- A microtome's feed cylinder, 32 mm in diameter, pokes out through an upright slot in the hood and travels 60 mm up and down. This part rides with it and keeps wax shavings out at every height.
- Slot: round-ended, 95 high and 35 wide, centred on the cylinder's axis at mid-stroke.
- A felt strip 6 mm wide surrounds the slot inside the hood. The cover slides on it with light pressure.
- It mounts on the flat front of the carriage, which has two M3 threads at 16 mm to the left (seen from the front) and 26 mm up from the axis, and diagonally opposite.
- The cylinder also slides through it, by 28 mm.
- Room from the axis: 85 mm up and down, 32 mm to each side.
- Wiped with ethanol; 300 needed yearly.

The cover has to reach past the slot at both ends of travel: 95/2 + 30 = 77.5 mm from the axis. I make it 81.5 mm each way, so at least 4 mm still lies on the felt at the ends, and 3.5 mm stays free to the limit of the room. At 56 mm wide it covers the felt's full 47 mm.

It is a flat plate with hardly any load, so it is laser-cut from 1.9 mm steel sheet and powder coated against ethanol and wax. There is no tool to pay for.

The hole is 32.6 mm, which leaves 0.3 mm around the cylinder: the two do not rub, and few shavings pass. The two M3 screws are countersunk from the front, because the felt wipes over that face and a raised head would catch on it. The corners are rounded to 8 mm.

The part in FreeCAD (millimetres):

```python
"""Slot cover. The origin is on the cylinder's axis; z = 0 is the front face, y is up, and x points left as seen from the front."""

import FreeCAD as App
import Part
from FreeCAD import Vector

SIDES = (-1, 1)
CLEAR = {3: 3.4, 4: 4.5, 5: 5.5, 6: 6.6}  # ISO 273 medium
THIN = 1.9
CRANK_R = 30
STROKE = 2 * CRANK_R
RAM_D = 32
RAM_SLOT = (STROKE + RAM_D + 3, RAM_D + 3)
COVER_SCREWS = [(s * 16, s * 26) for s in SIDES]


def countersink(places, d, depth, head=2.24):
    tools = []
    for x, y in places:
        p = Vector(x, y, 0)
        tools.append(Part.makeCylinder(CLEAR[d] / 2, depth, p))
        tools.append(Part.makeCone(head * d / 2, 0, head * d / 2, p))
    return tools


half_x = 28
half_y = (RAM_SLOT[0] + STROKE) / 2 + 4
cover = Part.makeBox(2 * half_x, 2 * half_y, THIN, Vector(-half_x, -half_y, 0))
cover = cover.makeFillet(8, [e for e in cover.Edges if e.BoundBox.ZLength > THIN / 2])

ram_hole = Part.makeCylinder((RAM_D + 0.6) / 2, THIN)
cover = cover.cut([ram_hole] + countersink(COVER_SCREWS, 3, THIN)).removeSplitter()

result = cover
Part.show(result)
```
